Lower half of the joint in which a robot turtle's left flipper feathers. One a year.

- Datum: the flipper's shaft axis at the housing's mouth; x forward, y outward, z up, in mm. The halves meet at z = 0.
- Two ceramic bearings, 16 across and 5 wide, span y = −3 to −8 and −23.1 to −28.1. Each wears a soft sleeve, 18.3 × 4. The shaft is 8 and ends at y = −30.3; its clip is 12 across.
- A lug on the shaft, 4 thick, reaches radius 7.6 and y = −2.4. It must stop with the blade's leading edge 42 degrees down.
- The upper half is held by four M3 × 20 screws at x ±7.6, y −13.5 and −34.5, with their heads at z = 8.5.
- A carrier behind takes two M4 screws along x, at y −18.5 and −30.5, z −4; the housing must reach x = −18. Its end stands in a printed socket, whose opening is 20.3 × 8.3, 5.5 deep and centred on the two screws; steel sleeves in the socket's 4 mm floor carry the clamp to the carrier.
- A 30 N knock at the flipper's tip, y = 296.
- Metal accepted for implants; fresh water.

Grade 2 titanium meets the implant rule and needs no coating in water. One piece a year is milled from solid.

The barrel has a radius of 11.5 and is 39 long. Both seats are 18.2 across, so they squeeze the soft sleeves slightly. The outboard seat is 5.2 wide and locates the shaft. The inboard one is 6, so its bearing can float and the two never fight each other. Chamfers of 0.4 at the split lead the ceramic in without chipping it.

An arc-shaped slot in the mouth lets the lug swing, and its end in this half is the 42 degree stop.

A stem, 20 × 8, runs back to x = −18 and takes the M4 threads, 7 deep. The knock bends it with 30 · 320 = 9.6 N m, only about 22 MPa across its 20 mm width at the threaded holes.

The M3 screws end in lock nuts, which hold against the constant beat. Hexagonal pockets 5.7 across flats keep the nuts from turning, so one key closes the joint.

The model, in build123d:

```python
"""Bearing housing left."""

import math
from build123d import *

BOTH = (1, -1)
ON_BASE = (Align.CENTER, Align.CENTER, Align.MIN)
DOWNSTROKE_PITCH, UPSTROKE_PITCH = 42, -28  # the stops of the pitch joint
M4 = 4
M4_CORE = 3.3
CHAMFER = 0.4
BARREL_R, BARREL_L, CHANNEL_R, RELIEF_R, SEAT_R = 11.5, 39, 5, 6.5, 9.1
CLIP_Y = -28.1
CLIP_ROOM_Y = -31
PITCH_W = 5
PITCH_YS = (-3, CLIP_Y + PITCH_W)  # the bearings' outer faces: one is bonded against the shaft's shoulder, the other against the clip
SEAT_PLAYS, RELIEF_L = (0.1, 0.5), 1  # a side: the outboard seat locates the shaft, and the inboard ring floats
PITCH_SEATS = [(y + play, y - PITCH_W - play) for y, play in zip(PITCH_YS, SEAT_PLAYS)]
CLAMP_SCREW_X = 7.6
CLAMP_SCREW_YS = (-13.5, -34.5)
LOBE_R = 4.4
LOBE_H = 10.5
CLAMP_HOLE_D = 3.2
CLAMP_HOLES = [(s * CLAMP_SCREW_X, y) for y in CLAMP_SCREW_YS for s in BOTH]
NUT_SEAT_Z, NUT_POCKET_AF, NUT_POCKET_R, CUTTER_R = -7, 5.7, 0.8, 1.3
STOP_SLOT_R = 9.6
STOP_LUG_T = 4
STEM_Y, STEM_W, STEM_T, STEM_L, STEM_SCREW_PITCH, STEM_THREAD_L, STEM_DRILL_L = -24.5, 20, 8, 18, 12, 7, 8.5
STEM_HOLE_YS = [STEM_Y + s * STEM_SCREW_PITCH / 2 for s in BOTH]


def facing(at, way):
    """A place whose z axis points that way."""
    return Plane(at, z_dir=way).location


def stop_slot():
    """The arc in the housing's mouth that the shaft's lug sweeps between its two stops, in the XZ plane."""
    def flank(angle, side):
        along, across = Vector(1, 0).rotate(Axis.Z, angle), Vector(0, side * STOP_LUG_T / 2).rotate(Axis.Z, angle)
        return across + along * 2, across + along * 3 * STOP_SLOT_R

    with BuildSketch() as slot:
        Polygon(*flank(-DOWNSTROKE_PITCH, -1), *flank(-UPSTROKE_PITCH, 1)[::-1], align=None)
        Circle(STOP_SLOT_R, mode=Mode.INTERSECT)
        fillet(slot.vertices().filter_by(lambda v: math.hypot(v.X, v.Y) > RELIEF_R and abs(v.Y) > 1), CUTTER_R)
    return Plane.XZ * slot.sketch


def housing_half(up):
    """The upper (1) or lower (-1) half of the left barrel, with its four lobes and the seats of both bushings."""
    (outer, outer_end), (inner, inner_end) = PITCH_SEATS
    with BuildPart() as bore:
        with BuildSketch():
            Polygon((0, 0), (0, CLIP_ROOM_Y), (RELIEF_R, CLIP_ROOM_Y), (RELIEF_R, inner_end), (SEAT_R, inner_end), (SEAT_R, inner), (RELIEF_R, inner),
                    (RELIEF_R, inner + RELIEF_L), (CHANNEL_R, inner + RELIEF_L), (CHANNEL_R, outer_end - RELIEF_L), (RELIEF_R, outer_end - RELIEF_L), (RELIEF_R, outer_end),
                    (SEAT_R, outer_end), (SEAT_R, outer), (RELIEF_R, outer), (RELIEF_R, 0), align=None)
        revolve(axis=Axis.Y)
        extrude(stop_slot(), -outer, dir=(0, -1, 0))
    with BuildPart() as half:
        with BuildSketch() as profile:
            Rectangle(BARREL_R, BARREL_L, align=(Align.MIN, Align.MAX))
            fillet(profile.vertices().group_by(Axis.X)[-1].sort_by(Axis.Y)[-1], 1)
        revolve(axis=Axis.Y)
        split(bisect_by=Plane.XY, keep=Keep.TOP if up > 0 else Keep.BOTTOM)
        with BuildSketch():
            with Locations(*CLAMP_HOLES):
                Circle(LOBE_R)
        extrude(amount=up * LOBE_H)
        if up < 0:
            with BuildSketch():
                with Locations((-STEM_L / 2, STEM_Y)):
                    RectangleRounded(STEM_L, STEM_W, 0.6)
            extrude(amount=-STEM_T)
        add(bore.part, mode=Mode.SUBTRACT)
        # Chamfers at the split face lead the ceramic rings in between the shoulders
        with BuildSketch(Plane.YZ):
            with Locations(*[(y, 0) for seat in PITCH_SEATS for y in seat]):
                RegularPolygon(CHAMFER, 4)
        extrude(amount=SEAT_R + CHAMFER, both=True, mode=Mode.SUBTRACT)
        with Locations(*CLAMP_HOLES):
            Cylinder(CLAMP_HOLE_D / 2, 3 * BARREL_R, mode=Mode.SUBTRACT)
    return half.part


with BuildPart() as housing:
    add(housing_half(-1))
    with BuildSketch(Plane.XY.offset(NUT_SEAT_Z)) as pockets:
        with Locations(*CLAMP_HOLES):
            RegularPolygon(NUT_POCKET_AF / 2, 6, major_radius=False, rotation=30)
        fillet(pockets.vertices(), NUT_POCKET_R)
    extrude(amount=-BARREL_R, mode=Mode.SUBTRACT)
    with Locations(*[facing((-STEM_L, y, -STEM_T / 2), (1, 0, 0)) for y in STEM_HOLE_YS]):
        Cylinder(M4 / 2, STEM_THREAD_L, align=ON_BASE, mode=Mode.SUBTRACT)
        Cylinder(M4_CORE / 2, STEM_DRILL_L, align=ON_BASE, mode=Mode.SUBTRACT)

result = housing.part
```
